- Datum: centre of the underside, z up. The part covers a 63.5 mm gripper body and guides six jaws radially.
- Jaws at 30°, 90° and so on: stem 6.35 wide from z = 3.7 to 13.2; wings 12.65 wide and 3.15 thick from z = 7.55, narrowed to 10.6 over the inner 6.3 mm. Inner ends move between radius 10.3 and 17.8.
- Links 2.5 thick swing up from below to jaw pins at z = 5.5, radius 25.5 to 33.
- The links' hub, 23 across, rises from below to z = -0.5. A pocket in its top, 9.6 across, takes the cap's boss; the pocket's floor then stands at z = -5.8, against the stop screw.
- Six posts at 0°, 60° and so on, 4.75 by 12.75 with round ends, centred at radius 22.3, slide through along z.
- Nine springs, 4.9 across, at radius 19.6, press upward at z = 2.3.
- An M5 stop screw on the axis takes 635 N upward. Its lock nut bears at z = 9.3 and has a sleeve 7.2 across and 7.5 long.
- Body: six M2.5 screws from below at radius 26.5, 12° before each jaw; 3 mm dowels at radius 28, 45° and 225°.
- The rising posts' carrier stops on the underside with up to 730 N.
- Yearly need: 300.

Six T-slots leave little metal between them, so the cap is 7075-T6. It is turned to 12.7 mm thick, then each slot is cut whole in one set-up to keep stem and wing faces true to each other.

- The stem slot is 6.41 mm wide and the wing slot 3.23 mm high before the hard coat. These faces guide; the wings' tips run clear in 13 mm.
- Near the posts the wing slot narrows to 11 mm, which leaves about 1 mm of wall to each post window. The windows are 5 by 13 mm.
- One turned groove, 5.6 mm wide and 2.3 mm deep, seats all nine springs. Where it passes under a slot only 0.8 mm of floor is left, the thinnest floor.
- At the top, the nut's 14.2 mm recess cuts 0.1 mm into the inner end of each stem slot. The metal on either side of the break runs out to a feather edge 2 mm high. Just below, the recess cuts 0.6 mm into each wing slot, with a sharp edge of 36°, 1.4 mm high, on either side. All twenty-four edges must be blunted to 0.3 mm before the hard coat.
- Each of the six sectors between the slots has its own M2.5 thread.
- A 9 mm boss reaches 5.4 mm below the underside, because the nut's sleeve takes the room above and the stop screw needs thread below it.

The part in build123d (millimetres):

```python
"""Guide cap."""

import math
from collections import namedtuple
from build123d import *

Tap = namedtuple("Tap", "d pitch depth")
Ream = namedtuple("Ream", "d depth")
EDGE = 0.3                      # edge break and lead-in
SEAM_EDGE = 0.2
LEAD_L = 0.6                    # lead-in on the end of the boss
MOUTH = 0.4                     # a hole's chamfer is this much wider than the hole
DRILL_POINT = 140
REAM_STOCK = 0.2
GROOVE_W = 2.0
OUTER_D = 63.5
BASE_H, BODY_H, CAP_H = 11.3, 45.5, 12.7
CAP_Z = BASE_H + BODY_H
JAWS = 6
POST_ANGLES = [k * 360 / JAWS for k in range(JAWS)]
JAW_ANGLES = [a + 180 / JAWS for a in POST_ANGLES]
BOLT_R = 28
CAP_SCREW_TAP = Tap(2.5, 0.45, 5.2)
CAP_SCREW_R = 26.5
BESIDE_JAW = 12
CAP_SCREW_ANGLES = [a - BESIDE_JAW for a in JAW_ANGLES]
DOWEL_SLOT = 1
CAP_DOWELS = (45, 225)
DOWEL_SLIP = Ream(3.02, 4.5)
JAW_W = 6.35
JAW_Z = 60.5
WING_W, WING_T, WING_Z = 12.65, 3.15, 3.85
GUIDE_PLAY = 0.08               # at the wings; 0.055 after the cap's hard coat, which is masked in threads and dowel holes only
STEM_PLAY = 0.06                # 0.035 after the coat; each jaw is matched to its slot for 0.02 to 0.06 of side play
SLOT_END_R, SLOT_FLOOR_Z = 10.2, 59.9
WING_SLOT_W, WING_SLOT_END_R, NOSE_SLOT_W, NOSE_SLOT_END_R = 13, 20, 11, 12     # 1 mm of wall is left to each window
RECESS_D, RECESS_Z = 14.2, 66.1
LINK_WAY_W, LINK_WAY_START_R, LINK_WAY_TOP_Z = 3.2, 8.3, 60.2   # through the cap's floor
LINK_WAY_END_R, LINK_STEP_Z, LINK_REST_R = 25.5, 58.2, 28.9     # the step's edge holds a link 0.2 under its jaw's hole
STUD = Tap(5, 0.8, 7)
SLEEVE_L = 7.5
SLEEVE_ROOM_D = 7.5
STUD_BOSS_D, STUD_BOSS_H = 9, 5.4                               # the cap's thread lies below the sleeve
SLEEVE_ROOM_Z = RECESS_Z - SLEEVE_L - EDGE
POST_R = 22.3
POST_W = 4.75
POST_PITCH = 8
POST_PLAY = 0.25
SPRING_R = 19.6
SPRING_SEAT_W, SPRING_SEAT_H = 5.6, 2.3                         # a ring groove in the cap's underside seats their upper ends
R = OUTER_D / 2


def groove(r, z, depth, width=GROOVE_W):
    """The corners of a groove in a turned face of radius r, going up."""
    return [(r, z), (r + depth, z), (r + depth, z + width), (r, z + width)]


def section(points):
    """Half the section of a turned shape, from (radius, height) corners."""
    with BuildSketch(Plane.XZ) as half:
        with BuildLine():
            Polyline(*points, close=True)
        make_face()
    return half.sketch


def point_length(d):
    return d / 2 / math.tan(math.radians(DRILL_POINT / 2))


def core_d(tap):
    return round((tap.d - tap.pitch) * 20) / 20


def core_depth(tap):
    return tap.depth + 2 * tap.pitch


def pilot_d(ream):
    return round(ream.d - REAM_STOCK, 1)


def pilot_depth(ream):
    return ream.depth + 0.7


def hole(*steps, mouth=MOUTH, point=True):
    """The room that a hole takes, from z = 0 down: steps of (diameter, depth)."""
    points, top = [(0, 0), ((steps[0][0] + mouth) / 2, 0)] if mouth else [(0, 0)], mouth / 2
    for d, depth in steps:
        points += [(d / 2, -top), (d / 2, -depth)]
        top = depth
    with BuildPart() as room:
        revolve(section(points + [(0, -top - point * point_length(steps[-1][0]))]), Axis.Z)
    return room.part


def tapped(tap, mouth=MOUTH, point=True):
    return hole((tap.d, tap.depth), (core_d(tap), core_depth(tap)), mouth=mouth, point=point)


def reamed(ream, mouth=MOUTH):
    return hole(ream, (pilot_d(ream), pilot_depth(ream)), mouth=mouth)


def around(r, angles, z=0.0, below=False):
    """Places on a circle; below: for what goes in from underneath."""
    return [Rot(0, 0, a) * Pos(r, 0, z) * Rot(180 * below, 0, 0) for a in angles]


def spokes(z, inner, outer, width, angles):
    """Round-ended slots along radii, between the centres inner and outer."""
    with BuildSketch(Plane.XY.offset(z)) as slots:
        with Locations(*around((inner + outer) / 2, angles)):
            SlotCenterToCenter(outer - inner, width)
    return slots.sketch


def post_outlines(z, width):
    return spokes(z, POST_R - POST_PITCH / 2, POST_R + POST_PITCH / 2, width, POST_ANGLES)


def dowel_slot(angle):
    return spokes(0, BOLT_R - DOWEL_SLOT / 2, BOLT_R + DOWEL_SLOT / 2, DOWEL_SLIP.d, [angle])


def slot_mouth(inner, outer, width, size):
    """The chamfer round a slot along x that is cut from z = 0 down."""
    with BuildPart() as mouth:
        extrude(spokes(0, inner, outer, width + 2 * size, [0]), -2 * size)
        chamfer(mouth.edges().group_by(Axis.Z)[0], 1.9 * size)
    return mouth.part


CAP_OUTSIDE = [(STUD_BOSS_D / 2 - LEAD_L, -STUD_BOSS_H), (STUD_BOSS_D / 2, LEAD_L - STUD_BOSS_H), (STUD_BOSS_D / 2, 0),
               (R - SEAM_EDGE, 0), (R, SEAM_EDGE), (R, CAP_H - EDGE), (R - EDGE, CAP_H)]
CAP_INSIDE = [((STUD.d + MOUTH) / 2, -STUD_BOSS_H), (STUD.d / 2, MOUTH / 2 - STUD_BOSS_H), (STUD.d / 2, SLEEVE_ROOM_Z - CAP_Z), (SLEEVE_ROOM_D / 2, SLEEVE_ROOM_Z - CAP_Z),
              (SLEEVE_ROOM_D / 2, RECESS_Z - CAP_Z), (RECESS_D / 2, RECESS_Z - CAP_Z), (RECESS_D / 2, CAP_H)]

with BuildPart() as cap:
    revolve(section(CAP_OUTSIDE + CAP_INSIDE[::-1]), Axis.Z)
    revolve(section(groove(SPRING_R - SPRING_SEAT_W / 2, 0, SPRING_SEAT_W, SPRING_SEAT_H)), Axis.Z, mode=Mode.SUBTRACT)
    extrude(post_outlines(0, POST_W + POST_PLAY), CAP_H, mode=Mode.SUBTRACT)
    with Locations(*around(0, POST_ANGLES, below=True)):
        add(slot_mouth(POST_R - POST_PITCH / 2, POST_R + POST_PITCH / 2, POST_W + POST_PLAY, EDGE), mode=Mode.SUBTRACT)
    extrude(spokes(SLOT_FLOOR_Z - CAP_Z, SLOT_END_R, R + WING_W, JAW_W + STEM_PLAY, JAW_ANGLES), CAP_H, mode=Mode.SUBTRACT)
    for end, width in ((NOSE_SLOT_END_R, NOSE_SLOT_W), (WING_SLOT_END_R, WING_SLOT_W)):
        extrude(spokes(JAW_Z + WING_Z - GUIDE_PLAY / 2 - CAP_Z, end, R + WING_W, width, JAW_ANGLES), WING_T + GUIDE_PLAY, mode=Mode.SUBTRACT)
    for end, floor in ((LINK_WAY_END_R, CAP_Z), (LINK_REST_R, LINK_STEP_Z)):
        extrude(spokes(floor - CAP_Z, LINK_WAY_START_R, end, LINK_WAY_W, JAW_ANGLES), LINK_WAY_TOP_Z - floor, mode=Mode.SUBTRACT)
    with Locations(*around(CAP_SCREW_R, CAP_SCREW_ANGLES, below=True)):
        add(tapped(CAP_SCREW_TAP), mode=Mode.SUBTRACT)
    with Locations(*around(BOLT_R, CAP_DOWELS[:1], below=True)):
        add(reamed(DOWEL_SLIP), mode=Mode.SUBTRACT)
    extrude(dowel_slot(CAP_DOWELS[1]), DOWEL_SLIP.depth, mode=Mode.SUBTRACT)

result = cap.part
```
